Inside a strain wave gear, this part turns with the motor at up to 7,300 rpm and forces a thin ball bearing oval, so that a toothed rim around it rises 0.32 mm on one axis and sinks as much on the other, after 0.010 mm of play is taken up. Depths run inwards from its motor-side face: the bearing, bore Ø30.3, fills 0 to 4.5 mm; its loose cage, Ø33.2 inside, ends at 5.1 mm and must not wander inwards; and eight fixed-pattern screw heads, Ø7 on Ø19.5, turn slowly with their tops at 6.5 mm. The motor shaft is Ø8 with a 3 x 3 key, or has a flange with four M3 screws on Ø21; crash torque is 1.4 N m, tooth sizes scatter so that the lift needed varies by 0.01 mm either way, and 5,000 gears are built yearly.

The load is light: 1.4 N m on the key is about 350 N, or some 60 MPa on its side, so plain C45 serves. Accuracy matters more. The cam is turned, then the bore and the oval are finished in one clamping, so the wave runs true to the shaft.

The oval is an ellipse of mean diameter 30.32 mm, a 0.02 mm grip in the bearing. Its lift is 0.33 mm: the wave plus the play. Cams are made in five grades of lift, 0.005 mm apart, to match each gear's teeth.

The bearing stops against a Ø32 shoulder, 0.5 mm high even on the long axis. Behind it a Ø34 collar overlaps the cage's inner edge by 0.4 mm and keeps it in. That collar reaches as deep as the screw heads, so the inner side is dished to Ø28.4 around them. The hub is left 5 mm thick, with its inner face 1.5 mm from the heads.

CAD program (CadQuery, mm):

```python
"""Cam. The wave generator's oval plug, keyed or screwed to the motor's shaft.

Here z runs from the gear's output face toward the motor. The cam's motor-side face, from which the brief counts its depths,
lies at z = 26.2, and those depths run toward smaller z.
"""

import cadquery as cq

REAR_Z = 24.5  # rear mounting face
EDGE = 0.3  # broken edges and lead-ins
UNDERCUT_W = 0.8  # at ground shoulders
M3 = dict(d=3.0, pitch=0.5, core=2.5)
TAP_SINK = 0.4
CAM_W, CAM_Z = 5.0, REAR_Z + 1.7  # the hub's width, and its outer face
CAM_D, CAM_PRESS = 30.3, 0.02
CAM_SHOULDER_D, CAM_UNDERCUT_D = 32.0, 28.8
COLLAR_D, COLLAR_Z, COLLAR_W = 34.0, 19.7, 1.2  # keeps the cage in
DISH_D = 28.4  # clears the heads of the flexspline's screws
SHAFT_D, KEY_W, KEY_OVER = 8.0, 3.0, 9.4  # H7 bore for the motor's shaft, JS9 keyway for a DIN 6885 key 3 x 3
CAM_PCD, CAM_HOLES = 21.0, 4  # M3
WAVE_W = 4.5
WAVE_PLAY = 0.008
BALL_PLAY = 0.003
WAVE_Z, BALL_Z = CAM_Z - WAVE_W, CAM_Z - WAVE_W / 2
WAVE = 0.32  # how far the cup's rim rises over the balls on the long axis, and sinks on the short one
CAM_LIFT = WAVE + 2 * BALL_PLAY + WAVE_PLAY / 2


def oval(d):
    """Half axes of the wave at mean diameter d; the long one lies on X."""
    return d / 2 + CAM_LIFT, d / 2 - CAM_LIFT


hub_z, collar, shoulder, neck, dish = CAM_Z - CAM_W, COLLAR_D / 2, CAM_SHOULDER_D / 2, CAM_UNDERCUT_D / 2, DISH_D / 2

plug = (
    cq.Workplane("XY", origin=(0, 0, WAVE_Z + UNDERCUT_W))
    .ellipse(*oval(CAM_D + CAM_PRESS))
    .extrude(WAVE_W - UNDERCUT_W)
    .faces(">Z").edges().chamfer(EDGE)
)
hub = (
    cq.Workplane("XZ")
    .polyline([(0, hub_z), (dish - (hub_z - COLLAR_Z), hub_z), (dish, COLLAR_Z),
               (collar - EDGE, COLLAR_Z), (collar, COLLAR_Z + EDGE), (collar, COLLAR_Z + COLLAR_W),
               (shoulder, COLLAR_Z + COLLAR_W), (shoulder, WAVE_Z), (neck, WAVE_Z), (neck, BALL_Z), (0, BALL_Z)])
    .close()
    .revolve(360, (0, 0, 0), (0, 1, 0))
)
keyway = (
    cq.Workplane("XY", origin=(0, 0, hub_z))
    .box(KEY_OVER - SHAFT_D / 2, KEY_W, CAM_W, centered=(False, True, False))
)

cam = (
    plug.union(hub)
    .faces(">Z").workplane(origin=(0, 0, CAM_Z))
    .hole(SHAFT_D)
    .edges(cq.selectors.RadiusNthSelector(0)).chamfer(EDGE)
    .faces(">Z").workplane(origin=(0, 0, CAM_Z))
    .polarArray(CAM_PCD / 2, 0, 360, CAM_HOLES)
    .cskHole(M3["d"], M3["d"] + TAP_SINK, 90)
    .cut(keyway)
)

result = cam
```
